This ring ends a pool robot's upright water duct and holds down the filter bag's collar. Radii and x (forward), y are from the duct's axis, heights from the floor.

- Duct: bore 115 mm, plain up to 283. Seal in it with a 110 x 3 O-ring.
- Tower: the shell round it is 132 mm across, open 116 mm, and ends at 298. M4 screws in 6 mm sleeves cross it left and right at 290. At the rear a handle joins it, 50 mm to either side.
- Collar: its foot, 122 mm across, squeezes a 3 mm foam gasket to 2 mm on a seat at 301, and must be centred.
- Latches: two turn buttons on M4 screws at x −20, y ±87 need stops at 0 and 90 degrees.

A clogged bag lifts the collar with 93 N. Chlorinated water and sun; 300 a year.

Seal seat, collar seat, latch lugs and stops must keep their places to one another, so they are one moulding. Glass-filled polypropylene stands pool water and is stiff enough for the lugs. Sun makes plain polypropylene brittle, so it must be a UV-stabilised grade.

The spigot carries the O-ring on a 110.4 mm seat, squeezed by 0.7 mm, 23 %. Above it a pilot of 114.4 mm centres the ring in the duct. Outside, a skirt reaches down over the tower and is left out at the rear for the handle.

A lip 5 mm high round the seat centres the collar's foot. Each lug takes 47 N, 20 mm from its root. Even if only 20 mm of its 3 mm plate worked, that would be 31 MPa. One 3 mm pin beside each latch screw stops the button both ways, and a raised guard stands next to it.

All this draws along the axis, with draft. Only the side holes for sleeves and screws are drilled afterwards; their nuts drop into pockets from above.

The part in CadQuery (millimetres):

```python
"""Mouth ring."""

import math
import cadquery as cq

SIDES = (1, -1)  # left, right
TOWER_R = 66
TOP_Z = 298
RING_SCREW_Z = 290
RING_SLEEVE_D = 6
RING_R, RING_Z, SEAT_Z, MOULD_WALL = 70, 284, 301, 3
NECK_R = 61
LATCH_X, LATCH_Y, LUG_Z, LATCH_TURN = -20, 87, 290, 90
STOP_R = 5.5
STOP_D = 3
STOP_H = 3


def at(x, y):
    """A horizontal workplane with its middle at that point."""
    return cq.Workplane("XY", origin=(x, y, 0))


def turned(profile):
    """A body of revolution about z from its half section (radius, z)."""
    return cq.Workplane("XZ").polyline(profile).close().revolve(360, (0, 0, 0), (0, 1, 0))


SPIGOT_R, SPIGOT_Z, RING_NUT_Y = (53.4, 55.2, 57.2), (274, 280), 55  # bore, seat of the O-ring 110 x 3, pilot in the duct


def drafted(sketch, z0, z1):
    """A moulded boss or rib: it narrows by a degree from z0 to z1."""
    base = sketch.val().moved(cq.Location((0, 0, z0)))
    rise = cq.Vector(0, 0, z1 - z0)
    if z1 > z0:
        body = cq.Solid.extrudeLinear(base, [], rise, 1)
    else:
        inset = rise.Length * math.tan(math.radians(1))
        end = base.offset2D(-inset, "intersection")[0].moved(cq.Location(rise))
        body = cq.Solid.makeLoft([base, end])
    return cq.Workplane(obj=body)


def round_boss(x, y, r, z0, z1):
    """A round moulded boss that hangs from z0 and narrows by a degree down to z1."""
    height = z0 - z1
    tip = r - height * math.tan(math.radians(1))
    return cq.Workplane(obj=cq.Solid.makeCone(r, tip, height, cq.Vector(x, y, z0), cq.Vector(0, 0, -1)))


def lug_outline(s):
    """The latch lug, with its outer corners rounded by 8 and 4."""
    left, right, far, end = LATCH_X - 9, LATCH_X + 9, LATCH_Y + 9, LATCH_X + 33
    return (
        cq.Workplane("XY")
        .moveTo(left, s * 62.5)
        .lineTo(left, s * (far - 8))
        .tangentArcPoint((left + 8, s * far), relative=False)
        .lineTo(right - 8, s * far)
        .tangentArcPoint((right, s * (far - 8)), relative=False)
        .lineTo(right, s * LATCH_Y)
        .lineTo(end - 4, s * LATCH_Y)
        .tangentArcPoint((end, s * (LATCH_Y - 4)), relative=False)
        .lineTo(end, s * 67.5)
        .lineTo(LATCH_X + 12, s * 68.5)
        .close()
    )


def ring_moulding():
    (bore, seat, pilot), (end, step), lip, w = SPIGOT_R, SPIGOT_Z, NECK_R + 0.3, MOULD_WALL
    ring = turned([(RING_R - 0.25, RING_Z), (RING_R, TOP_Z), (TOWER_R + 1.2, TOP_Z), (TOWER_R + 1.45, RING_Z)])  # skirt
    ring = ring.cut(drafted(at(-TOWER_R, 0).rect(34, 112), RING_Z - 1, TOP_Z))  # clears the handle
    top = [(RING_R, TOP_Z), (RING_R, SEAT_Z), (lip + 2.6, SEAT_Z), (lip + 2.3, SEAT_Z + 5), (lip + 0.4, SEAT_Z + 5), (lip, SEAT_Z), (bore + 0.1, SEAT_Z)]  # seat, and a lip that centres the collar
    ring = ring.union(turned([*top, (bore, TOP_Z), (bore + 0.25, end), (seat - 0.1, end), (seat, step), (pilot - 0.2, step), (pilot, TOP_Z)]))
    for s in SIDES:
        ring = ring.union(drafted(at(0, s * (TOWER_R + 1.95)).rect(12, 3.9), TOP_Z, RING_Z))  # pad for the sleeve
        for z in (RING_Z, SEAT_Z):  # pocket for its nut
            ring = ring.union(drafted(at(0, s * 51).rect(11.6, 10), TOP_Z, z))
        ring = ring.cut(drafted(at(0, s * (RING_NUT_Y - 3.1)).rect(7.7, 6.6), SEAT_Z, RING_SCREW_Z - 4.1))
        ring = ring.union(drafted(lug_outline(s), TOP_Z, TOP_Z - w))
        ring = ring.union(round_boss(LATCH_X, s * LATCH_Y, 4.8, TOP_Z, LUG_Z))
        guard = at(LATCH_X + 21, s * (LATCH_Y - 6.5))
        ring = ring.union(drafted(guard.rect(22 - 6, 11 - 6).offset2D(3), TOP_Z, TOP_Z + 18))  # guard beside the latch
        guard = at(LATCH_X + 21, s * (LATCH_Y - 6.5))
        ring = ring.cut(drafted(guard.rect(17 - 2, 6 - 2).offset2D(1), TOP_Z - w, TOP_Z + 15.5))
        a = math.radians(90 - LATCH_TURN / 2)
        x, y = STOP_R * math.cos(a), STOP_R * math.sin(a)
        ring = ring.union(drafted(at(LATCH_X + x, s * (LATCH_Y + y)).circle(STOP_D / 2), TOP_Z, TOP_Z + STOP_H))
    holes = (
        cq.Workplane("XY", origin=(0, 0, SEAT_Z))
        .pushPoints([(LATCH_X, s * LATCH_Y) for s in SIDES])
        .circle(4.3 / 2)
        .extrude(RING_Z - SEAT_Z)
    )
    return ring.cut(holes)


ring = ring_moulding()
for d, y in ((RING_SLEEVE_D + 0.1, TOWER_R - 1), (4.3, RING_NUT_Y - 1)):
    for s in SIDES:
        ring = ring.cut(cq.Workplane("XZ", origin=(0, s * y, RING_SCREW_Z)).circle(d / 2).extrude(-s * 6))

result = ring
```
